- Job: carries a robot's shoulder roll drive on the output of its shoulder pitch drive. The same part serves both arms.
- Datum: where the two axes cross. The pitch axis is x, outward; the roll axis is y, back.
- Pitch drive: its hub, 44 mm across, ends at x -65, with six M4 threads on a 35 mm circle and a 3 mm dowel at y 17.5. Its fixed seat ends at x -69.
- Roll drive: body 64 mm across, 57 mm long, mounting face at y -27, body behind. Four M3 threads on a 56 mm circle, the first 45° from x. Its turning hub, 44 mm across, points forward; the arm's bracket turns in front of y -32.
- Loads: 73 N from arm and payload; up to 38 N m about each axis.
- The pitch drive is already in the chest when this part is fitted.

The shop needs 200 a year, for use indoors.

The hard part is reaching the pitch drive's screws, since the roll drive lies right in front of them. I fit the housing first and leave a 44 mm way along x, through the outer wall and the empty bore. The six M4 cap screws go in through it; then the roll drive follows from behind.

At the inner end a 2 mm recess centres the hub, with 8 mm of metal under the heads. With the arm out sideways, that joint sees 38 + 73 x 0.067 = 43 N m, about 0.8 kN on the worst screw.

The body is a ring of 36 mm radius round a 64.05 mm bore, so the wall is 4 mm, and it runs in to a flange 68 mm high. It is 60 mm deep, with a 3 mm lip in front for the countersunk M3 screws. That leaves 2 mm to the arm's bracket. Shallow recesses and a through slot take weight out of the neck between the drives. Where the recesses come nearest the bore, its wall is only 1.1 mm. It is milled from 7075, from four sides.

The part in CadQuery (millimetres):

```python
"""Shoulder housing. On the shoulder pitch output, round the roll drive; x runs outward along the pitch axis."""

import math
import cadquery as cq

FAR = 400  # a cut that runs right through

PLAY = 0.05
PRESS = 0.02
LEAD_IN = 0.5  # chamfer at a seat's mouth
CLEAR = {3: 3.4, 4: 4.5}
SUNK_HEAD = 2.24  # ISO 10642 head diameter, in thread diameters

# What a link sees of the shoulder drive
OD = 64
LIP = 3  # thickness of the link's wall in front of the mounting face
LIP_BORE = 46
MOUNTS = (4, 3, 56)  # count, thread, circle
PROUD = 7  # height of the output face
PILOT = 2  # how deep the hub sits in the link
HUB = 44
OUTS = (6, 4, 35)  # count, thread, circle
DOWEL = 3

SHOULDER_REACH = 72
HOUSING_R, HOUSING_HALF, HOUSING_FLANGE, HOUSING_SLOT, HOUSING_FLOOR = 36, 30, 34, (-43, 9, 38), 8
HOUSING_RECESS = [(-56, -27), (-24, -29), (-37, 0), (-24, 29), (-56, 27)]
RECESS_DEPTH, RECESS_CORNER, RECESS_WAIST = 5, 4.5, 40

output = PROUD - SHOULDER_REACH
back = output - PILOT
slot_x, slot_w, slot_h = HOUSING_SLOT

# The round front runs tangentially into the corners of the flange
tangent = (
    math.atan2(HOUSING_FLANGE, back)
    + math.asin(HOUSING_R / math.hypot(back, HOUSING_FLANGE))
    - math.pi / 2
)
tx, tz = HOUSING_R * math.cos(tangent), HOUSING_R * math.sin(tangent)
housing = (
    cq.Workplane("XZ")
    .moveTo(back, -HOUSING_FLANGE)
    .lineTo(tx, -tz)
    .threePointArc((HOUSING_R, 0), (tx, tz))
    .lineTo(back, HOUSING_FLANGE)
    .close()
    .extrude(HOUSING_HALF, both=True)
    .faces("<Y or >Y")
    .edges("not <X")
    .fillet(2)
)

# Recesses in both sides, and the slot between them
recess = (
    cq.Workplane("XZ", origin=(0, RECESS_DEPTH - HOUSING_HALF, 0))
    .polyline(HOUSING_RECESS)
    .close()
    .extrude(RECESS_DEPTH)
)
recess = (
    recess.edges("|Y")
    .edges(cq.selectors.NearestToPointSelector((-37, RECESS_DEPTH / 2 - HOUSING_HALF, 0)))
    .fillet(RECESS_WAIST)
)
recess = recess.edges("|Y").edges("<X or >X").fillet(RECESS_CORNER)
slot = (
    cq.Workplane("XY", origin=(slot_x, 0, 0))
    .box(slot_w, 2 * FAR, slot_h)
    .edges("|Y")
    .fillet(4.2)
)
housing = housing.cut(recess).cut(recess.mirror("XZ")).cut(slot)

# The bore that centres the roll drive, and the wall that it is screwed to
seat_r = (OD + PLAY) / 2
wall = LIP - HOUSING_HALF
drive_seat = (
    cq.Workplane("XY")
    .polyline([
        (0, HOUSING_HALF),
        (seat_r + LEAD_IN, HOUSING_HALF),
        (seat_r, HOUSING_HALF - LEAD_IN),
        (seat_r, wall),
        (LIP_BORE / 2, wall),
        (LIP_BORE / 2, -HOUSING_HALF),
        (0, -HOUSING_HALF),
    ])
    .close()
    .revolve(360, (0, 0, 0), (0, 1, 0))
)
housing = (
    housing.cut(drive_seat)
    .copyWorkplane(cq.Workplane("XZ", origin=(0, -HOUSING_HALF, 0)))
    .polarArray(MOUNTS[2] / 2, 45, 360, MOUNTS[0])
    .cskHole(CLEAR[MOUNTS[1]], SUNK_HEAD * MOUNTS[1], 90, depth=LIP)
)

# the driver's way to the output screws
driver_way = (
    cq.Workplane("YZ", origin=(output + HOUSING_FLOOR, 0, 0))
    .circle(HUB / 2)
    .extrude(FAR)
)

# The pilot recess, dowel hole and screw holes on the pitch drive's output
hub_r = (HUB + PLAY) / 2
pilot_recess = (
    cq.Workplane("XY")
    .polyline([
        (back, 0),
        (back, hub_r + LEAD_IN),
        (back + LEAD_IN, hub_r),
        (output, hub_r),
        (output, 0),
    ])
    .close()
    .revolve(360, (0, 0, 0), (1, 0, 0))
)
housing = (
    housing.cut(driver_way)
    .cut(pilot_recess)
    .copyWorkplane(cq.Workplane(cq.Plane((output, 0, 0), (0, 1, 0), (-1, 0, 0))))
    .pushPoints([(OUTS[2] / 2, 0)])
    .cskHole(DOWEL + PRESS, DOWEL + PRESS + 2 * LEAD_IN, 90, depth=HOUSING_FLOOR)
    .copyWorkplane(cq.Workplane("YZ", origin=(output + HOUSING_FLOOR, 0, 0)))
    .polarArray(OUTS[2] / 2, 30, 360, OUTS[0])
    .hole(CLEAR[OUTS[1]], HOUSING_FLOOR)
)

result = housing
```
